This is the outer skin of a spin coater's keypad, the surface that users press, often in gloves, and wipe clean of photoresist with isopropanol.

Positions are from the keypad's middle, x to the right, y up.
- It lies in a frame pocket of 152.4 x 70.4 mm with 2.7 mm corners.
- Six round keys, 13 mm across, at x = 22.7, 39 and 55.3, y = 19.5 and 0; two keys of 17 x 13 mm at x = 26.5 and 51.5, y = -19.5. They must be found by touch.
- Under each key a snap dome works at 2.5 N, with 0.5 mm travel. Its pip stands 0.3 mm above the layer that carries this part.
- That layer is open under each row, 50.6 x 18 mm, centred at x = 39. The skin should add little to the dome's force.
- Display pane: 71 x 45 mm, centred at (-27, -0.5), close behind. Leave 65 x 39 mm in view and hold the pane by its border.
- Quantity: 300 a year, for rooms at 10 to 40 °C.

Polyester film suits a skin that is flexed at every key press and wiped with isopropanol. I take it 0.254 mm thick, because bending stiffness grows with the cube of thickness: a 0.5 mm film would be (0.5 / 0.254)³ = 7.6 times as stiff over the domes.

The keys are embossed 0.3 mm high with 45° flanks. A finger can feel their edges, and the hollow behind makes room for the pip. A flat film would be pushed up 0.3 mm by every dome. The hollow follows the raised shape, so the film keeps its thickness on the flanks.

Heat forming over a tool gives the keys their shape. Window and outline are then cut by laser, as a router would lift and fray so thin a film.

The outline is 152 x 70 mm with 2.5 mm corners, 0.2 mm clear of the pocket on each side. The window is an opening of 65 x 39 mm, which leaves a 3 mm border of film over the pane for bonding.

The part in CadQuery (millimetres):

```python
"""Keypad overlay. Polyester film with eight embossed keys."""

from math import radians, tan
import cadquery as cq

KEYPAD = (152, 70)
KEYPAD_R = 2.5
WINDOW, WINDOW_AT, WINDOW_R = (65, 39), (-27, -0.5), 2
KEY_D, KEY_X, KEY_PITCH, KEY_ROW = 13, 39, 16.3, 19.5
WIDE_KEY, WIDE_KEY_R, WIDE_KEY_PITCH = (17, 13), 2.5, 25
ROUND_KEYS = [(KEY_X + k * KEY_PITCH, y) for y in (KEY_ROW, 0) for k in (-1, 0, 1)]
WIDE_KEYS = [(KEY_X + k * WIDE_KEY_PITCH / 2, -KEY_ROW) for k in (-1, 1)]
KEY_RISE, KEY_FLANK = 0.3, 45
OVERLAY_T = 0.254
KEY_HOLLOW = OVERLAY_T * tan(radians(KEY_FLANK / 2))  # keeps the film's thickness on the flanks


def keys(z, inset):
    body = (
        cq.Workplane("XY", origin=(0, 0, z))
        .pushPoints(ROUND_KEYS)
        .circle(KEY_D / 2 - inset)
        .extrude(KEY_RISE, taper=KEY_FLANK)
    )
    wide_key = (
        cq.Sketch()
        .rect(WIDE_KEY[0] - 2 * inset, WIDE_KEY[1] - 2 * inset)
        .vertices()
        .fillet(WIDE_KEY_R - inset)
    )
    for x, y in WIDE_KEYS:
        body = body.union(
            cq.Workplane("XY", origin=(x, y, z))
            .placeSketch(wide_key)
            .extrude(KEY_RISE, taper=KEY_FLANK)
        )
    return body


window = (
    cq.Workplane("XY", origin=(*WINDOW_AT, 0))
    .box(*WINDOW, OVERLAY_T, centered=(True, True, False))
    .edges("|Z")
    .fillet(WINDOW_R)
)

overlay = (
    cq.Workplane("XY")
    .box(*KEYPAD, OVERLAY_T, centered=(True, True, False))
    .edges("|Z")
    .fillet(KEYPAD_R)
    .cut(window)
    .union(keys(OVERLAY_T, 0))
    .cut(keys(0, KEY_HOLLOW))
)

result = overlay
```
